A spray hose of 6 mm outside diameter runs beneath a drone's arm, and something has to keep it there. The arm is a smooth tube of 53.975 mm with a 0.7 mm wall, which we don't want to drill. Measured from the tube's axis, the hose should hang about 32 mm below, parallel to the tube.

There is 99 mm of free tube between a rubber collar and the hinge. The piece can be slipped on over the tube's end before the arm is fitted, and the hose is threaded later. It must let the hose slide a little when the arm folds, yet not creep along the tube itself under vibration. Expect pesticide, sun and washing. Quantity: 900 a year.

Without a hole in the tube, the strap has to hold by its own grip. A closed EPDM band does that: its bore is 51.2 mm, so it is stretched by 5% on the tube. At 15 mm wide and 3.65 mm thick it sits square and does not roll.

An eye below the band carries the hose. Its hole is 6.4 mm, 0.4 mm more than the hose, which can therefore slide when the arm folds. The wall round the hole is 2 mm. The eye's centre is 32 mm from the band's axis, so the hose runs close under the tube. Where eye and band meet, 3 mm fillets remove the sharp notches from which stretched rubber would tear.

The section is the same over the whole width. The piece is compression-moulded in a tool that parts at mid-width, and both holes run in the direction of opening.

The model, in CadQuery:

```python
"""Hose strap. A rubber band round the root tube, with an eye on -y for the hose."""

import cadquery as cq

STRAP_W = 15
STRAP_D = 58.5
STRAP_BORE = 51.2
HOSE_D, HOSE_DROP = 6, 32

eye = cq.Workplane("XY").moveTo(0, -HOSE_DROP).circle(HOSE_D / 2 + 2.2).extrude(STRAP_W)

strap = (
    cq.Workplane("XY")
    .circle(STRAP_D / 2)
    .extrude(STRAP_W)
    .union(eye)
    .edges("|Z")
    .edges(cq.selectors.BoxSelector((-10, -30, -1), (10, -20, STRAP_W + 1)))
    .fillet(3)
    .moveTo(0, 0)
    .circle(STRAP_BORE / 2)
    .moveTo(0, -HOSE_DROP)
    .circle(HOSE_D / 2 + 0.2)
    .cutThruAll()
)

result = strap
```
